Inside a dry hull, small electronic units must sit on a pair of rails. One shelf design should serve two places, so that we stock a single part; that makes 100 a year.

The rails are 10 mm square, parallel, with centres 104 mm apart. Each has two M3 threads, 28 mm apart along the rail. Use the point midway between the four threads as datum.

In the first place the shelf carries a battery protection unit, 80 x 36 mm, 55 g, with screw ears 72 mm apart across the rails. In the second it carries two units side by side, centred 21 mm either side of the middle, the larger 38 x 35 mm; each has ears 30 mm apart across the rails. All use M3 screws from above, 6 mm long, through ears 3 mm thick. Nuts below can't be reached.

Units of about 60 g hardly load a shelf; the threads decide it. With no access below, the screws must bite in the plate itself. They reach 3 mm past the ears, so I take 3 mm sheet, which gives six turns of M3.

The plate is 114 x 44 mm, flush with the rails' outer sides and longer than the widest unit. Four 3.4 mm holes match the rails.

All ear screws lie on the centre line. The two small units need threads at 6 and 36 mm on each side, and the large one needs 36 mm on each side, so four threads serve both places.

5052 sheet is cut by laser with 3 mm corners, and the M3 threads are tapped in a jig. The part stays flat, with no bends.

The part in FreeCAD (millimetres):

```python
"""Deck."""

import FreeCAD as App
import Part
from FreeCAD import Vector

SHEET = 3
RAIL_Y = 52
DECK_SIZE = (114, 44)
DECK_SPAN = 28
DECK_HOLES = (-36, -6, 6, 36)
THREADS = {3: (0.5, 2.5, 3.4), 4: (0.7, 3.3, 4.5), 5: (0.8, 4.2, 5.5), 6: (1, 5, 6.6)}
CLEAR = {d: row[2] for d, row in THREADS.items()}


def grid(a, b):
    return [(i * a / 2, j * b / 2) for i in (-1, 1) for j in (-1, 1)]


DECK_BOLTS = grid(2 * RAIL_Y, DECK_SPAN)
BOARD_CORNER = 3

length, width = DECK_SIZE
deck = Part.makeBox(length, width, SHEET, Vector(-length / 2, -width / 2, 0))
corners = [e for e in deck.Edges if e.BoundBox.ZLength > SHEET / 2]
deck = deck.makeFillet(BOARD_CORNER, corners)

holes = [Part.makeCylinder(CLEAR[3] / 2, SHEET + 2, Vector(x, y, -1)) for x, y in DECK_BOLTS]
holes += [Part.makeCylinder(3 / 2, SHEET + 2, Vector(x, 0, -1)) for x in DECK_HOLES]

result = deck.cut(holes)
Part.show(result)
```
